- Corner upright of a wheeled welding table, joining the equipment tray below to the table frame above.
- Datum: the post's lower end and its outer vertical corner.
- Tray: two upturned lips at right angles, one behind each outer face. One M8 screw through each, 25 mm up and 28 mm from the corner. Both lips stop 10 mm short of the post's inner corner.
- Table frame: two rails at right angles, in the same planes as the lips. One M8 screw through each, 877 mm up and 28 mm from the corner. Both rails stop 7 mm short of the post's inner corner.
- The table's surface is 910 mm up; nothing may stand above it.
- Load: up to 2 kN down, and a quarter of a 200 N sideways push at the table.
- Indoors, with weld spatter and knocks; people brush past it.
- 800 a year.

The post has to meet two faces at right angles at both ends, and a rolled angle already has that shape. I saw 50 × 50 × 5 mm S235 angle to 910 mm, so its top is flush with the table. No welding or bending is needed. The angle's 7 mm root radius, which the model draws sharp, stays clear of the lips and rails.

Each leg has a 9 mm hole near each end for its M8 screw. Two screws in different planes at each joint keep the corner square.

Strength isn't critical. At the drilled section 2 kN gives 2,000 / 385 = 5 MPa. A 50 N sideways share, taken as a cantilever over the 852 mm between the screws, adds 42,600 / 2,700 = 16 MPa there.

The holes are drilled in a jig so that all four posts interchange. Sawn ends and edges are broken by 0.3 mm, since people touch them, and the post is powder coated. That takes in the four 5 mm edges across the legs' tips, two at each end: short as they are, left as sawn they would be sharp where people brush past.

The model, in CadQuery:

```python
"""Post."""

import cadquery as cq

TABLE_Z = 1000
EDGE_BREAK = 0.3  # brushed, as the post is too long for the tumbler
POST, POST_T, POST_Z = 50, 5, 90
POST_SCREW_IN, POST_SCREW_Z = 28, (115, 967)
CLEARANCE = {2.5: 2.9, 3: 3.4, 4: 4.5, 5: 5.5, 6: 6.6, 8: 9, 12: 13}

POST_HOLES = [(POST_SCREW_IN, z - POST_Z) for z in POST_SCREW_Z]
INNER_CORNER = (POST_T, POST_T, (TABLE_Z - POST_Z) / 2)

result = (
    cq.Workplane("XY")
    .polyline([(0, 0), (POST, 0), (POST, POST_T), (POST_T, POST_T), (POST_T, POST), (0, POST)])
    .close()
    .extrude(TABLE_Z - POST_Z)
    # all the outer square edges, the short ones across its tips too
    .edges(-cq.selectors.NearestToPointSelector(INNER_CORNER))
    .chamfer(EDGE_BREAK)
)

for plane, depth in (("XZ", -POST_T), ("YZ", POST_T)):
    holes = cq.Workplane(plane).pushPoints(POST_HOLES).circle(CLEARANCE[8] / 2).extrude(depth)
    result = result.cut(holes)
```
